Two of these hang a 6 kg power unit from the front rails of a 19 inch rack, one on each side, with no support behind. The unit's case is 444 mm wide. From its front face and mid-height, each side offers M4 threads 17 and 42 mm back, 11 mm above and below the middle. The rack's screw holes are 465.1 mm apart across and 31.75 mm apart in height; the finished front must be 482.6 mm wide and stay within 44.45 mm of height, and beside the case there are 3 mm to the rail. Each side carries 30 N acting 184 mm behind the front, or 5.5 N·m. The yearly need is 8,000.

The unit's rear wants to drop, so the moment tries to pull the lower rack screw out: 5,500 / 37.7 = 146 N, measured from the part's upper edge. That force bends the face at the fold, 8.65 mm away. With half the height working, 1.9 mm steel sees 96 MPa, below the 140 MPa minimum yield of DC01. It also fits the 3 mm beside the case.

The part is an angle with a 52 mm leg and a face 43.6 mm high, symmetrical about mid-height. The same piece therefore fits both sides, and 8,000 a year pay for a progressive die. Powder coat protects it.

The leg's four holes are countersunk to 7.5 mm for undercut M4 heads 1.6 mm high, which stay inside the sheet and clear the rail. The rack slots are 8 × 6.6 mm, longer across, to take up rail spacing. They end 3.6 mm from the bend. A second pair, 8 × 5 mm, lies 15 mm apart.

CAD program (OpenSCAD, mm):

```openscad
// Ear. One piece for both sides: its leg lies on x = 0, its face on y = 0.

$fn = 96;

W = 444;
SINK = [7.5, 5.2];  // countersunk head, and the hole under its countersink
PANEL_W = 482.6;
PANEL_H = 43.6;
RACK_HOLES = 465.1;
EAR_T = 1.9;
EAR_R = 1;
EAR_CORNER = 1.5;
EAR_SLOTS = [[31.75, 8, 6.6], [15, 8, 5]];  // pairs: distance, length, width
EAR_LEG = 52;
EAR_SCREWS = [for (back = [17, 42], z = [-11, 11]) [back, z]];

reach = (PANEL_W - W) / 2;
head = SINK[0];
hole = SINK[1];
eps = 0.01;

// Area behind a bend of radius r; both sides of the sheet share the bend's centre.
module behind_bend(r, past = 0) {
    c = EAR_R + EAR_T;
    hull() {
        translate([c, -c]) circle(r);
        polygon([
            [c - r, -EAR_LEG - past],
            [reach + past, -EAR_LEG - past],
            [reach + past, r - c]
        ]);
    }
}

module profile() {
    difference() {
        behind_bend(EAR_R + EAR_T);
        behind_bend(EAR_R, past = 1);
    }
}

// Flat outline with rounded corners at its far end; the near end runs past the bend.
module outline(length) {
    translate([-2 * EAR_CORNER, -PANEL_H / 2])
        offset(r = EAR_CORNER) offset(delta = -EAR_CORNER)
            square([length + 2 * EAR_CORNER, PANEL_H]);
}

module blank() {
    intersection() {
        linear_extrude(PANEL_H + 2, center = true) profile();
        // face
        rotate([90, 0, 0])
            linear_extrude(2 * EAR_LEG + 2, center = true) outline(reach);
        // leg
        rotate([90, 0, -90])
            linear_extrude(2 * reach + 2, center = true) outline(EAR_LEG);
    }
}

module slot(long, wide) {
    rotate([90, 0, 0])
        translate([0, 0, -eps])
            linear_extrude(EAR_T + 2 * eps)
                hull()
                    for (s = [-1, 1])
                        translate([s * (long - wide) / 2, 0]) circle(d = wide);
}

module screw_hole() {
    sink = (head - hole) / 2;  // 90 degree countersink
    rotate([0, 90, 0]) {
        translate([0, 0, -eps])
            cylinder(d = hole, h = EAR_T + 2 * eps);
        translate([0, 0, EAR_T - sink])
            cylinder(d1 = hole, d2 = head + 2 * eps, h = sink + eps);
    }
}

difference() {
    blank();

    for (e = EAR_SLOTS, s = [-1, 1])
        translate([(RACK_HOLES - W) / 2, 0, s * e[0] / 2])
            slot(e[1], e[2]);

    for (p = EAR_SCREWS)
        translate([0, -p[0], p[1]])
            screw_hole();
}
```
